Mounting plate for all the gear in a sealed cabinet that rides on a machine. Origin at the plate's centre, x up, y across.

- It is fitted complete through a door opening of 420 x 920 mm, onto four M8 bosses at (±170, ±430).
- Four servo drives, 250 x 70 mm, at y = 125, 205, 285 and 365, M5 screws at x = ±135.
- A water-cooled plate, 250 x 380 mm, lies behind the drives, centred at y = 245. Its M5 threads are 200 x 350 mm apart. Up to 2 kW must pass from drives to cooler.
- Two top-hat rails at x = 110 and −20, M5 at y = −425, −190 and 45.
- Terminal strip: M5 at (−140, −170) and (−140, 30).
- Circuit board: M3 pillars, 70 x 100 mm apart, round (−145, −330).
- About 25 kg of gear, with vibration. One a year.

This plate is a heat path as much as a carrier, since drives and cooler sit on opposite faces. That asks for aluminium; I take 5052-H32, laser cut, drilled and tapped.

It is 8 mm thick. The drives cover 4 × 250 × 70 mm = 0.07 m², so 2 kW crosses with a drop of 2,000 × 0.008 / (138 × 0.07) = 1.7 K. The contact faces will matter more than the plate. The same 8 mm give the M5 threads 1.6 diameters of grip, so nearly everything screws on from the front, without nuts that nobody could reach once the plate is in.

At 380 x 900 mm it passes the door opening with 40 mm to spare in height and 20 in width, and leaves 20 mm of edge outside the bosses' centres.

The bosses get 9 mm holes, and the cooler 5.5 mm ones, because its screws pass through into its own threads.

CAD program (OpenSCAD, mm):

```openscad
// Chassis plate.

$fn = 96;

BOSS_PITCH = [340, 860];
CHASSIS = [380, 900];
CHASSIS_T = 8;
CHASSIS_R = 8;
COOLER_Y = 245;
COOLER_BOLTS = [200, 350];
INVERTER_Y = [365, 285, 205, 125];
INVERTER_BOLT_X = 135;
DIN_X = [110, -20];
DIN_Y = -190;
DIN_BOLT_Y = [-235, 0, 235];
STRIP_AT = [-140, -70];
STRIP_BOLT_Y = 100;
BOARD_AT = [-145, -330];
BOARD_BOLTS = [70, 100];
CLEAR_M5 = 5.5;
CLEAR_M8 = 9;
eps = 0.01;

function corners(pitch, centre = [0, 0]) =
    [for (i = [-1, 1], j = [-1, 1]) centre + [i * pitch[0] / 2, j * pitch[1] / 2]];

// Through holes of diameter d in the plate
module drill(places, d) {
    for (p = places)
        translate([p[0], p[1], -eps])
            cylinder(d = d, h = CHASSIS_T + 2 * eps);
}

COOLER_HOLES = corners(COOLER_BOLTS, [0, COOLER_Y]);
INVERTER_HOLES = [for (y = INVERTER_Y, x = [-INVERTER_BOLT_X, INVERTER_BOLT_X]) [x, y]];
DIN_HOLES = [for (x = DIN_X, y = DIN_BOLT_Y) [x, DIN_Y + y]];
STRIP_HOLES = [for (y = [-STRIP_BOLT_Y, STRIP_BOLT_Y]) STRIP_AT + [0, y]];

module plate() {
    difference() {
        linear_extrude(CHASSIS_T)
            offset(r = CHASSIS_R)
                square(CHASSIS - 2 * [CHASSIS_R, CHASSIS_R], center = true);
        drill(corners(BOSS_PITCH), CLEAR_M8);
        drill(COOLER_HOLES, CLEAR_M5);
        drill(concat(INVERTER_HOLES, DIN_HOLES, STRIP_HOLES), 5);
        drill(corners(BOARD_BOLTS, BOARD_AT), 3);
    }
}

plate();
```
